Cables run through a steel bore in a robot's forearm joint and rub on it as the joint turns. Find a way to keep them off the metal.

The bore is Ø25 and 145.5 long, made up of two pieces that are already joined and fitted. Its front end opens in a flat face. Its rear end is a free tube end that turns in a fixed Ø33 hole and stands 1 mm out of it. Just in front of that hole a rubber seal runs on the tube, which is Ø30 there. The bundle is Ø21, greased inside a woven sleeve, and it twists and slides a little with every move, up to 150° each way. Whatever you add has to go in from one end after assembly, must not creep out, and must leave the bundle loose. There's no room for screws. 400 a year.

Woven cable sleeve sliding on steel would wear through. A PTFE tube has low friction, needs no lubricant of its own and isn't harmed by grease.

The tube is 24.8 outside, so it slips into the Ø25 bore by hand. With a 1 mm wall its inside is 22.8, and the bundle keeps 1.8 mm of play. Tube of this size isn't stocked, so it's extruded to order, some 60 m a year, and simply cut to length, with enough over for both ends.

Once it lies in the bore, both ends are warmed and flared to Ø29. The two lips stand 145.5 apart and hook over the bore's ends, so the liner can't wander, and neither glue nor screws are needed. The rear lip lies just outside the fixed Ø33 hole and, at Ø29, still passes through it, and through the Ø30 seal in front of it, when the joint is taken apart. The flare also rounds the mouths, just where the bundle bends and would otherwise meet an edge.

To change it, cut off one lip and pull.

The part in CadQuery (millimetres):

```python
"""Sleeve liner."""

import cadquery as cq

J4_CASE_X = -170
ROLLER_RING = (76, 146, 16)
ROLLER_RING_X = -202
DISC_RIM_T = 4
DISC_WEB = (114, 1.5)
DISC_X = ROLLER_RING_X - ROLLER_RING[2] - DISC_RIM_T
J4_RV_OUT_Z = 21

SLEEVE_BORE, SLEEVE_HEAD_T, SLEEVE_L = 25, 7, 124
DISC_T, WEB_Z = J4_CASE_X - J4_RV_OUT_Z - DISC_X, DISC_RIM_T - DISC_WEB[1]
SLEEVE_Z = DISC_T - SLEEVE_HEAD_T
LINER_D, LINER_WALL, LINER_FLARE, LINER_L = SLEEVE_BORE - 0.2, 1, 29, SLEEVE_Z - WEB_Z + SLEEVE_L


def make_sleeve_liner():
    """It keeps the bundle off the bores of sleeve and disc. Both its ends are flared warm after fitting"""
    fit, lip, r, end = LINER_D / 2, LINER_FLARE / 2, LINER_D / 2 - LINER_WALL, -LINER_L - LINER_WALL
    return (
        cq.Workplane("XZ")
        .polyline([(r, end), (lip, end), (lip, -LINER_L), (fit, -LINER_L), (fit, 0), (lip, 0), (lip, LINER_WALL), (r, LINER_WALL)])
        .close()
        .revolve(360, (0, 0), (0, 1))
        # the mouths of the bore
        .edges(cq.selectors.RadiusNthSelector(0))
        .fillet(1.5)
    )


result = make_sleeve_liner()
```
